This part carries eight finger modules over four ice cream cones and keeps drips from the air fittings off the food; 60 are needed a year, hosed down between shifts. From the centre of its underside, the cones' axes are at x ±37.5, y ±58 mm, and each has two modules 44 mm out, at −51° and 129° to x; a module is 27 mm wide along that line and 44 mm across it, and needs a G1/8 fitting through its middle and two M4 screws 23 mm apart across the line. Four M5 studs stand on top at 89 x 135 mm, fittings rise 17 mm above the floor, a plate lies 50.5 mm above the datum, both ends are closed by separate walls, a hand may lean on the side with 150 N, and the room is 220 x 280 mm.

The floor has to cover all eight modules. The outermost module corners reach about 91 mm in x and 117 mm in y, so I make it 190 x 250 mm.

It is 1.5 mm stainless 304, which stands the washing, laser-cut and bent twice into a channel. The 36 mm sides stiffen the floor against a leaning hand, stand well above the fittings and end 14.5 mm below the plate's underside. With the ends left open, the channel needs only two plain folds, 2 mm inside radius.

Each module gets a 10.2 mm hole for the fitting's thread and two of 4.5 mm for its screws, all cut in the flat blank. There are no stud holes: the studs are welded on, so the side over the food stays smooth. The upper corners of the sides are cut off by 8 mm, so no sharp point stands where hands reach. Each side also has two 3.2 mm holes near its rim.

The model, in FreeCAD:

```python
"""Tray."""

import math

import FreeCAD as App
import Part
from FreeCAD import Vector

G18 = 9.73  # pipe thread G1/8
THREADS = {2.5: (0.45, 2.9), 4: (0.7, 4.5), 5: (0.8, 5.5), 6: (1, 6.6), G18: (0.907, 10.2)}
CONE_PITCH = 75
ROW_PITCH = 116  # the two innermost fingers stand back to back, and open freely up to the controller's full vacuum
PAIR_ANGLE = -51  # an opening lip passes 4 mm beside the next cone's ice cream
MODULE_R = 44  # from a cone's axis to the middle of a finger module; the belly stands 4 mm off the ice cream
TRAY_Z = 143  # from the cones' feet to the underside of the tray
TRAY_W, TRAY_H = 190, 36
TRAY_D = 250
SHEET = 1.5
BEND_R = 2
SIDE_CORNER = 8  # the side walls' upper corners are cut off
WALL_HOLE_D, WALL_HOLE_PITCH, WALL_HOLE_DROP = 3.2, 65, 5
MODULE_SCREW = 4
MODULE_SCREW_PITCH = 23
PORT = G18


def grid(x, y):
    return [(i * x / 2, j * y / 2) for j in (-1, 1) for i in (-1, 1)]


CONES = grid(CONE_PITCH, ROW_PITCH)
MODULES = [
    App.Placement(Vector(x, y, TRAY_Z), App.Rotation(Vector(0, 0, 1), PAIR_ANGLE + turn))
    * App.Placement(Vector(MODULE_R, 0, 0), App.Rotation())
    for x, y in CONES
    for turn in (0, 180)
]
MODULE_SCREWS = [(0, side * MODULE_SCREW_PITCH / 2) for side in (-1, 1)]
WALL_HOLES = [(side * WALL_HOLE_PITCH / 2, TRAY_H - WALL_HOLE_DROP) for side in (-1, 1)]


def channel_section(inset):
    """The tray's cross-section: its outside, or its inside at an inset of one sheet."""
    x = TRAY_W / 2 - inset
    r = BEND_R + SHEET - inset
    k = r * (1 - math.sqrt(0.5))  # from the corner's sides to the middle of its arc

    def at(px, pz):
        return Vector(px, -TRAY_D / 2, pz)

    edges = [
        Part.LineSegment(at(-x, TRAY_H), at(-x, inset + r)),
        Part.Arc(at(-x, inset + r), at(-x + k, inset + k), at(-x + r, inset)),
        Part.LineSegment(at(-x + r, inset), at(x - r, inset)),
        Part.Arc(at(x - r, inset), at(x - k, inset + k), at(x, inset + r)),
        Part.LineSegment(at(x, inset + r), at(x, TRAY_H)),
        Part.LineSegment(at(x, TRAY_H), at(-x, TRAY_H)),
    ]
    return Part.Face(Part.Wire([e.toShape() for e in edges]))


def floor_holes():
    """x, y and diameter of each hole in the tray's floor"""
    holes = []
    for module in MODULES:
        for spot, d in [((0, 0), THREADS[PORT][1]), *((s, THREADS[MODULE_SCREW][1]) for s in MODULE_SCREWS)]:
            at = module.multVec(Vector(*spot, 0))
            holes.append((at.x, at.y, d))
    return holes


length = Vector(0, TRAY_D, 0)
tray = channel_section(0).extrude(length).cut(channel_section(SHEET).extrude(length))

cuts = [Part.makeCylinder(d / 2, SHEET, Vector(x, y, 0)) for x, y, d in floor_holes()]
for y, z in WALL_HOLES:
    cuts.append(Part.makeCylinder(WALL_HOLE_D / 2, TRAY_W, Vector(-TRAY_W / 2, y, z), Vector(1, 0, 0)))
for y in (-TRAY_D / 2, TRAY_D / 2):
    corner = Part.makePolygon([
        Vector(-TRAY_W / 2, y + SIDE_CORNER, TRAY_H),
        Vector(-TRAY_W / 2, y, TRAY_H + SIDE_CORNER),
        Vector(-TRAY_W / 2, y - SIDE_CORNER, TRAY_H),
        Vector(-TRAY_W / 2, y, TRAY_H - SIDE_CORNER),
        Vector(-TRAY_W / 2, y + SIDE_CORNER, TRAY_H),
    ])
    cuts.append(Part.Face(corner).extrude(Vector(TRAY_W, 0, 0)))

result = tray.cut(cuts)
Part.show(result)
```
